Two side pieces of a rail carriage hang from this part, and the machine's deck swivels on top of it. We need 40 a year, for a wet greenhouse.

Datum: swivel axis, at the underside; x points across the rail, outward.

- Outer side piece: seat from x = 23 to 40, M5 threads at (33, ±12) and (28, 0).
- Inner side piece: seat from x = −17 to −31, M5 threads at (−22, ±10).
- Guide rollers prise the two apart with 420 N, acting 75.5 mm below the seats.
- The swivel stands on a 44 mm thrust face at the axis and is held by an M8 screw from above.
- A deck member 49 mm wide, running along the rail, passes 1.5 mm above the top face. It must be free to swivel 15 degrees each way, and should be stopped there.

Prising sets the thickness. The lever runs to the middle of the plate, 4 mm above the seats: 420 N × 79.5 mm = 33.4 N m of bending. I take 8 mm S235 plate, 38 mm wide. At the inner pair of sunk holes, leaving out the full 11.8 mm width of both countersinks, bending gives 217 MPa and the direct pull of 420 N adds 4: 221 MPa, still under 235. The true figure is lower, since the countersinks are only about 3 mm deep.

The outline is laser-cut, with a 46 mm round at the centre so the thrust face doesn't overhang. Holes are drilled afterwards, and the M8 thread goes right through.

Three screws lie under the thrust face or the deck member, so their heads are sunk 0.3 mm below the surface. The outer two at (33, ±12) keep ordinary cap heads: at 15 degrees these meet the edge of the deck member and end the swivel, with no separate stop. The plate is tumbled and powder-coated, with the M8 thread and the 44 mm thrust face masked: the screw won't enter a coated thread, and the swivel would wear through the coat. The bare face is greased at assembly, against wear and rust.

CAD program (build123d, mm):

```python
"""Bogie bridge."""

from collections import namedtuple
from math import radians, sin, tan
from build123d import *

CHEEK_IN = 17
CHEEK_T = 24
CHEEK_OUT = CHEEK_IN + CHEEK_T
BRIDGE_W, BRIDGE_T, BRIDGE_SCREWS = 38, 8, (33, 12)  # the outer screws' heads meet the deck member at 15 degrees of swivel
BRIDGE_END, BRIDGE_SUNK = -35, (22, 10)  # the inner screws are sunk, and pass under the deck member
BRIDGE_HEEL, BRIDGE_SINK, BRIDGE_BELOW = 28, 11.2, 0.3  # a sunk screw holds the inner edge of the outer side piece (cheek) up against the plate; the sunk heads lie below the swivel's face
THRUST_D = 44
PITCH = {3: 0.5, 4: 0.7, 5: 0.8, 6: 1, 8: 1.25, 12: 1.5}
DOWN = (0, 0, -1)


def outline(corners):
    """A closed outline through (x, y) or (x, y, size): a size above 0 rounds the corner, one below 0 chamfers it."""
    points, runs = [Vector(*c[:2]) for c in corners], []
    for k, corner in enumerate(corners):
        here, size = points[k], corner[2] if len(corner) > 2 else 0
        back, on = (points[k - 1] - here).normalized(), (points[(k + 1) % len(points)] - here).normalized()
        half = radians(back.get_angle(on)) / 2
        reach = size / tan(half) if size > 0 else -size
        crown = here + (back + on).normalized() * (size / sin(half) - size) if size > 0 else None
        runs.append((here + back * reach, crown, here + on * reach))
    edges = []
    for (start, crown, end), following in zip(runs, runs[1:] + runs[:1]):
        if (end - start).length > 1e-6:
            edges.append(Edge.make_line(start, end) if crown is None else Edge.make_three_point_arc(start, crown, end))
        if (following[0] - end).length > 1e-6:
            edges.append(Edge.make_line(end, following[0]))
    face = Face(Wire(edges))
    return face if face.normal_at().Z > 0 else -face


def mirrored(half):
    """The corners of an outline that is symmetric about y = 0, from those of one half."""
    return half + [(c[0], -c[1], *c[2:]) for c in reversed(half) if c[1]]


def half_section(corners):
    """The section of a turned piece, from (radius, z) corners."""
    return Plane.XZ * outline(corners)


Drilling = namedtuple("Drilling", "at along d depth kind blind sink spare", defaults=("plain", False, 0, 3))  # kind: plain, tap or ream; spare: pitches drilled past a blind thread


def core_depth(hole):
    """How deep the full diameter of the drill goes."""
    return hole.depth + (0 if not hole.blind else hole.spare * PITCH[hole.d] if hole.kind == "tap" else 1)


def drill(holes):
    """Cuts drilled, tapped, reamed and countersunk holes into the part being built."""
    cutters = []
    for hole in holes:
        r, deep = hole.d / 2, core_depth(hole)
        core = r - PITCH[hole.d] / 2 if hole.kind == "tap" else r - 0.1 if deep > hole.depth else r
        mouth = [(hole.sink / 2, -1), (hole.sink / 2, 0), (r, hole.sink / 2 - r)] if hole.sink else [(r, -1)]
        floor = [(core, hole.depth), (core, deep)] if deep > hole.depth else []
        tip = (0, deep + core * tan(radians(31)) if hole.blind else deep)
        shape = Solid.revolve(half_section([(0, -1), *mouth, (r, hole.depth), *floor, tip]), 360, Axis.Z)
        cutters.append(Plane(hole.at, z_dir=hole.along) * shape)
    add(cutters, mode=Mode.SUBTRACT)


BRIDGE_HOLES = [Drilling((0, 0, BRIDGE_T), DOWN, 8, BRIDGE_T, "tap"),
                *(Drilling((BRIDGE_SCREWS[0], side * BRIDGE_SCREWS[1], BRIDGE_T), DOWN, 5.5, BRIDGE_T) for side in (1, -1)),
                *(Drilling((x, y, BRIDGE_T), DOWN, 5.5, BRIDGE_T, sink=BRIDGE_SINK + 2 * BRIDGE_BELOW)
                  for x, y in [*((-BRIDGE_SUNK[0], side * BRIDGE_SUNK[1]) for side in (1, -1)), (BRIDGE_HEEL, 0)])]

with BuildPart() as part:
    with BuildSketch():
        add(outline(mirrored([(BRIDGE_END, BRIDGE_W / 2, 9), (CHEEK_OUT, BRIDGE_W / 2, 8)])))
        Circle(THRUST_D / 2 + 1)
    extrude(amount=BRIDGE_T)
    drill(BRIDGE_HOLES)

result = part.part
```
